- One of two wheels on which a 28 g toy airplane lands and rolls out on a hall floor.
- Datum: middle of the wheel on the axle line.
- Axle: 0.8 mm steel wire with about 6 mm of straight length, centred on the datum. The wire's leg bends up at the inner end, and its turned-up tip holds the wheel at the outer end.
- The wheel goes on over the straight wire before the tip is bent.
- It must turn freely without oil, and fit either side.
- Load: 0.14 N rolling with the tail up, several times that in a landing.
- Every gram counts against the flight.
- 200,000 a year.

Polypropylene runs dry on steel wire and stands knocks, so the wheel needs no bush. I mould it in one piece, parted on the middle plane. Both halves are alike, and it fits either side.

The bore is 1.0 mm, 0.2 mm over the wire. The hub is 5 mm wide, which leaves about 1 mm of side play on the straight axle and keeps the wheel from wobbling much. It is 3.4 mm thick at the middle and tapers outward to leave the mould.

The tread is a round ring 3.2 mm thick, 22.5 mm across outside, with no edge to catch on the floor. A web only 1.2 mm thick joins it to the hub, with six 2.6 mm holes on an 11 mm circle. The wheel weighs about 0.7 g.

The part in CadQuery (millimetres):

```python
"""Wheel."""

import cadquery as cq

PLAY = 0.2
WIRE_D = 0.8
WHEEL_D, TYRE, WHEEL_HUB_D, WHEEL_HUB, HOLES, HOLE_D, HOLE_CIRCLE = 22.5, 3.2, 3.4, 5, 6, 2.6, 11

tyre = cq.Workplane(obj=cq.Solid.makeTorus((WHEEL_D - TYRE) / 2, TYRE / 2))
disc = cq.Workplane("XY").circle((WHEEL_D - TYRE) / 2).extrude(1.2 / 2, both=True)
hub = cq.Workplane("XY").circle(WHEEL_HUB_D / 2).extrude(WHEEL_HUB / 2, both=True, taper=5)

wheel = tyre.union(disc).union(hub)
# both flat sides of the disc, at the hub and at the tyre
wheel = wheel.faces("|Z").faces(">Z[-2] or <Z[-2]").edges().fillet(0.4)
wheel = wheel.faces(">Z").workplane(origin=(0, 0, 0)).hole(WIRE_D + PLAY)
wheel = (
    wheel.faces(">Z")
    .workplane(origin=(0, 0, 0))
    .polarArray(HOLE_CIRCLE / 2, 0, 360, HOLES)
    .hole(HOLE_D)
)

result = wheel
```
